The front half of a dancing toy boy's body carries his gearbox, arms and neck, and closes on a rear half at y = 0 (x to his right, y forward, z up from the floor, mm). The gearbox has ears with 2.5 mm holes whose front faces lie at y 21, x ±24.5, z 57 and 79; arms 10 thick with 4.8 bores turn at x ±29, z 104, swinging 30°, and the rear half has 4.5 sockets for their pivots from y −5.2 to −6.2, joining holes at x ±40, z 80 and x 0, z 38.2, the first two with 4.85 sockets 1 deep at the seam, and 1.35 deep grooves in its flanks from z 49.8 to 76.2. Each hand's two 0.8 leads run up past x ±8, y −1, z 108. Legs 9.2 deep sweep x 14 to 27 through the belly, a 34 × 28 neck stem has its flange's top at z 116.9 and its shoulder at z 118.5, and a pocket has 2 mm pegs at x 0, z 63 and 85; the gearbox must carry the head's 110 N, an arm pulls with 70 N, and 200,000 are needed a year.

The gearbox, the arms and the neck all meet in this one shell, so it is an ABS injection moulding, drawn straight along y. Its wall is 1.7 mm, and 1.1 mm where the shirt lies below the overalls. The arm, leg and neck openings cross the seam and need no slides.

Four bosses run back from the skin to y = 21 to meet the gearbox. Webs 1.2 mm thick, reaching 7 mm above and below each boss's axis, carry the head's 110 N from the shell to the gearbox.

The arm pivots are posts of 4.4 mm at the tip, thicker toward the root, where the shell holds them at about y = 16.5. Their tips enter the rear half's sockets, so 70 N at the arm's middle acts on a 21.7 mm span held at both ends: 70 × 16.5 × 5.2 / 21.7 = 277 N mm, about 30 MPa, where ABS yields at some 40. Held at the root alone, the post would bear 70 × 16.5 = 1155 N mm there, about 64 MPa, and give way.

A tongue along each flank lines up the seam. Overalls, straps and buttons are raised shapes that draw with the shell.

The model, in CadQuery:

```python
"""Torso front."""

import math
import cadquery as cq

TORSO = [(35.2, 4, 4, 4, 2.3), (35.7, 13, 13, 11, 2.3), (42.5, 31, 27, 25, 2.4), (54, 44, 35.5, 36, 2.4), (70, 48, 38.5, 39.5, 2.4),
         (86, 44.5, 36.5, 37, 2.5), (100, 34.5, 31, 31, 2.7), (112, 32.5, 27, 27, 2.7), (118.5, 28, 23, 23, 2.7)]
DRAFT = 1.5
BOSS_DRAFT = 0.7
TORSO_WALL, WALL, THIN = 1.7, 1.4, 1.2  # the shell, its top round the neck, and the webs and forks
LARGE_PILOT = 1.8
LARGE_BOSS = 4.6
SMALL_PILOT = 1.55
SMALL_BOSS = 4
SPIGOT = 1
TORSO_TOP = TORSO[-1][0]
RELIEF = 0.6  # the overalls stand proud of the shirt
ARMHOLE = [(33, 115.5), (30, 110.5), (28.8, 105), (32.4, 97), (38, 90.5), (47, 85)]
FRONT_COLLAR = (16.5, 107.5)
STRAP_X, STRAP_WIDE, BUTTON_Z, BUTTON_D = 20.8, 7.5, 104, 5.5
SHOULDER_X, SHOULDER_Z, SHOULDER_D, SHOULDER_HALF = 29, 104, 4.5, 5
FLANK_SCREW = (40, 80)
SEAT_SCREW_Z = 38.2
ARM_OPENING = (88.6, 112.2, 18.4)  # from, to, width
LEG_OPENING = (13.9, 27, 10)  # from, to, depth: so close round the leg's sweep that no 5 mm rod enters beside it
TORSO_LIP = (50, 76)
LIP = 1.2
POCKET_PEGS = (63, 85)
PEG_HOLE = 2.2
HAND_FORK = (8, -1, 108)
NECK_STEM = (17, 14)
NECK_CORNER = 9
WIRE_D = 0.8
CRANK_Z = 66
CASE_SEAM = 21
MOUNTS = [(x, y) for x in (24.5, -24.5) for y in (13, -9)]
MOUNT_WEB = 7


def tan(degrees):
    return math.tan(math.radians(degrees))


def blend(rows, t):
    """The row at t, 0 to 1, on the fair curve that the given rows guide."""
    degree = min(3, len(rows) - 1)
    spans = len(rows) - degree
    knots = [0] * degree + list(range(spans + 1)) + [spans] * degree
    k = min(max(int(t * spans), 0), spans - 1)
    near = rows[k:k + degree + 1]
    for r in range(1, degree + 1):
        shares = [(t * spans - knots[k + r + j]) / (knots[k + degree + 1 + j] - knots[k + r + j]) for j in range(len(near) - 1)]
        near = [[p + (q - p) * share for p, q in zip(a, b)] for a, b, share in zip(near, near[1:], shares)]
    return near[0]


def inset_row(rows, t, inset):
    """That row, moved into the body square to its skin."""
    row, ahead = blend(rows, t), blend(rows, t + 1e-4)
    slopes = [math.atan2(ahead[i] - row[i], ahead[0] - row[0]) for i in (1, 2, 3)]
    return [row[0] + inset * sum(map(math.sin, slopes)) / 3, *(r - inset * math.cos(s) for r, s in zip(row[1:4], slopes)), row[4]]


def level(rows, height, inset=0):
    """The t at which the skin reaches a height."""
    low, high = -0.01 if height > rows[0][0] else -0.2, 1.2
    for _ in range(40):
        middle = (low + high) / 2
        low, high = (middle, high) if inset_row(rows, middle, inset)[0] < height else (low, middle)
    return low


def section(row, slant, past):
    """The outline of the half before the seam, drafted along y."""
    z, half, back, front, fullness = row

    def point(angle):
        c, s = math.cos(angle), math.sin(angle)
        r = (abs(c) ** fullness + abs(s) ** fullness) ** (-1 / fullness)
        y = (front if s > 0 else back) * r * s
        return cq.Vector(r * c * (half - tan(DRAFT) * y), y, z - slant * y)

    reach = past / front
    step = (math.pi + 2 * reach) / 16
    points = [point(k * step - reach) for k in range(17)]
    ways = [cq.Vector(-tan(DRAFT), way, -way * slant) * (step * front) for way in (1, -1)]
    return cq.Wire.assembleEdges([
        cq.Edge.makeSpline(points, tangents=ways, parameters=list(range(17)), scale=False),
        cq.Edge.makeLine(points[-1], points[0]),
    ])


def skin(rows, inset=0, high=None, past=0):
    """The front half that the rows guide, less a wall of inset, up to high. It reaches past its seam by past."""
    end = 1 if high is None else level(rows, high, inset)
    count = 2 * len(rows) + 1
    marks = [end * i / (count - 1) for i in range(count)]
    return cq.Solid.makeLoft([section(inset_row(rows, t, inset), tan(1) * (2 * t - 1), past) for t in marks])


def depth(rows, x, z, inset=0):
    """The y of the skin at x and z."""
    _, half, back, front, fullness = inset_row(rows, level(rows, z, inset), inset)
    return front * (1 - (abs(x) / (half - tan(DRAFT) * back)) ** fullness) ** (1 / fullness)


def post(at, start, end, d, draft=BOSS_DRAFT):
    """A boss or core pin along y at (x, z), d across at start, that grows toward end."""
    length = abs(end - start)
    origin, way = cq.Vector(at[0], start, at[1]), cq.Vector(0, end - start, 0)
    if not draft:
        return cq.Solid.makeCylinder(d / 2, length, origin, way)
    return cq.Solid.makeCone(d / 2, d / 2 + length * tan(draft), length, origin, way)


def block(x, y, z):
    """A box between pairs of coordinates."""
    return cq.Solid.makeBox(*(abs(b - a) for a, b in (x, y, z)), cq.Vector(min(x), min(y), min(z)))


def rib(x, y, z, draft=BOSS_DRAFT):
    """A box of these sizes at y[0] that grows toward y[1]."""
    grow = abs(y[1] - y[0]) * tan(draft)
    ends = [
        cq.Wire.makePolygon(
            [cq.Vector(u, v, w) for u, w in ((min(x) - g, min(z) - g), (max(x) + g, min(z) - g), (max(x) + g, max(z) + g), (min(x) - g, max(z) + g))],
            close=True,
        )
        for v, g in zip(y, (0, grow))
    ]
    return cq.Solid.makeLoft(ends, True)


def fork(at, tip, root):
    """A rib along y whose notched tip holds leads that run along z."""
    x, y, z = at
    holder = rib((x - 2.2, x + 2.2), (tip, root), (z - THIN / 2, z + THIN / 2), 0.5)
    return holder.cut(block((x - WIRE_D / 2 - 0.02, x + WIRE_D / 2 + 0.02), (2 * tip - y, y + 0.9), (z - 2, z + 2)))


def pair(at):
    return [(at[0], at[1]), (-at[0], at[1])]


def group(shapes):
    """Several shapes on one workplane."""
    return cq.Workplane("XY").newObject(shapes)


def lip():
    """The tongue of the front shell."""
    play = 0.05
    tongue = skin(TORSO, TORSO_WALL / 2 + play, past=LIP - 3 * play)
    return tongue.intersect(block((-60, 60), (-5, 1), (TORSO_LIP[0] + 4 * play, TORSO_LIP[1] - 4 * play)))


def shell_openings():
    """Arm, leg and neck openings, which the two torso shells share."""
    low, high, wide = ARM_OPENING
    inner, outer, deep = LEG_OPENING
    openings = (
        cq.Workplane("XY", origin=(0, 0, TORSO_TOP - 4))
        .box(2 * NECK_STEM[0] + 0.3, 2 * NECK_STEM[1] + 0.3, 25, centered=(True, True, False))
        .edges("|Z").fillet(NECK_CORNER + 0.15)
    )
    for way in (1, -1):
        arm = (
            cq.Workplane("YZ", origin=(way * (SHOULDER_X - 3), 0, 0))
            .center(0, (low + high) / 2)
            .slot2D(high - low, wide, 90)
            .extrude(way * 40)
        )
        leg = (
            cq.Workplane("XY", origin=(way * (inner + outer) / 2, 0, 15))
            .box(outer - inner, deep, 34, centered=(True, True, False))
            .edges("|Z").fillet(0.5)
        )
        openings = openings.union(arm).union(leg)
    return openings


def torso_shell():
    collar_half, collar_z = FRONT_COLLAR
    armhole = (
        cq.Workplane("XZ", origin=(0, -1, 0))
        .spline(ARMHOLE)
        .lineTo(ARMHOLE[-1][0], ARMHOLE[0][1])
        .close()
        .val()
    )
    armhole = cq.Solid.extrudeLinear(armhole, [], cq.Vector(-tan(1), 1, -tan(1)) * 40)
    collar = (
        cq.Workplane("XZ", origin=(0, 8, 0))
        .polyline([(-collar_half, collar_z), (collar_half, collar_z), (collar_half + 2, 122), (-collar_half - 2, 122)])
        .close()
        .extrude(-30)
    )
    # the shirt lies below the overalls
    shirt = (
        cq.Workplane(obj=armhole)
        .mirror("YZ", union=True)
        .union(collar)
        .cut(skin(TORSO, RELIEF, high=TORSO_TOP + 1, past=2))
    )
    return (
        cq.Workplane(obj=skin(TORSO))
        .cut(shirt)
        .union(group([lip()]))
        .cut(skin(TORSO, TORSO_WALL, high=TORSO_TOP - WALL, past=2))
        .cut(shell_openings())
    )


SHOULDERS, FLANKS, SEAT_SCREW = pair((SHOULDER_X, SHOULDER_Z)), pair(FLANK_SCREW), (0, SEAT_SCREW_Z)
SHOULDER_END = -SHOULDER_HALF - 0.2 - SPIGOT
DRIVE_MOUNTS = [(-x, CRANK_Z + y) for x, y in MOUNTS]

# straps with their buttons
straps = (
    cq.Workplane("XZ", origin=(0, 10, 0))
    .pushPoints(pair((STRAP_X, BUTTON_Z + 4.5)))
    .slot2D(9 + STRAP_WIDE, STRAP_WIDE, 90)
    .extrude(-25)
    .intersect(skin(TORSO, -0.6))
    .cut(skin(TORSO, 1.1, high=TORSO_TOP + 1, past=2))
)
buttons = (
    cq.Workplane("XY")
    .union(group([post(at, 10, 35, BUTTON_D, 0) for at in pair((STRAP_X, BUTTON_Z))]))
    .intersect(skin(TORSO, -1.3))
    .cut(skin(TORSO, 0.3, past=2))
)

front = (
    cq.Workplane("XY")
    .union(group([post(at, SHOULDER_HALF + 0.2, 30, SHOULDER_D + 0.9) for at in SHOULDERS]))
    .union(group([post(at, 0.5, 30, LARGE_BOSS + 0.03) for at in FLANKS]))
    .union(group([rib((x, x * 1.2), (2, 25), (z - 0.45, z + 0.45)) for x, z in FLANKS]))
    .union(group([post(SEAT_SCREW, 0, 20, SMALL_BOSS)]))
    .union(group([post(at, CASE_SEAM, 40, LARGE_BOSS + 0.6) for at in DRIVE_MOUNTS]))
    # their webs carry the body on the drive
    .union(group([rib((x - THIN / 2, x + THIN / 2), (CASE_SEAM + 1, 40), (z - MOUNT_WEB, z + MOUNT_WEB)) for x, z in DRIVE_MOUNTS]))
    .union(group([fork((x, y, HAND_FORK[2]), y - 1.5, 35) for x, y in pair(HAND_FORK)]))
    .intersect(skin(TORSO, 1.1, past=2))
    # the arms turn on these, and their ends enter the rear shell
    .union(group([post(at, SHOULDER_END, SHOULDER_HALF + 0.3, SHOULDER_D - 0.1) for at in SHOULDERS]))
    .union(group([post(at, -SPIGOT, 0.5, LARGE_BOSS) for at in FLANKS]))
    .union(torso_shell())
    .union(straps)
    .union(buttons)
    .cut(group([post(at, 5, -8, SMALL_PILOT - 0.15) for at in SHOULDERS]))
    .cut(group([post(at, 9, -2, LARGE_PILOT - 0.15) for at in FLANKS]))
    .cut(post(SEAT_SCREW, 7.3, -2, SMALL_PILOT, 0))
    .cut(group([post(at, depth(TORSO, *at) - 2, CASE_SEAM - 1, LARGE_PILOT - 0.15) for at in DRIVE_MOUNTS]))
    .cut(group([post((0, z), 25, 45, PEG_HOLE, 0) for z in POCKET_PEGS]))
)

result = front
```
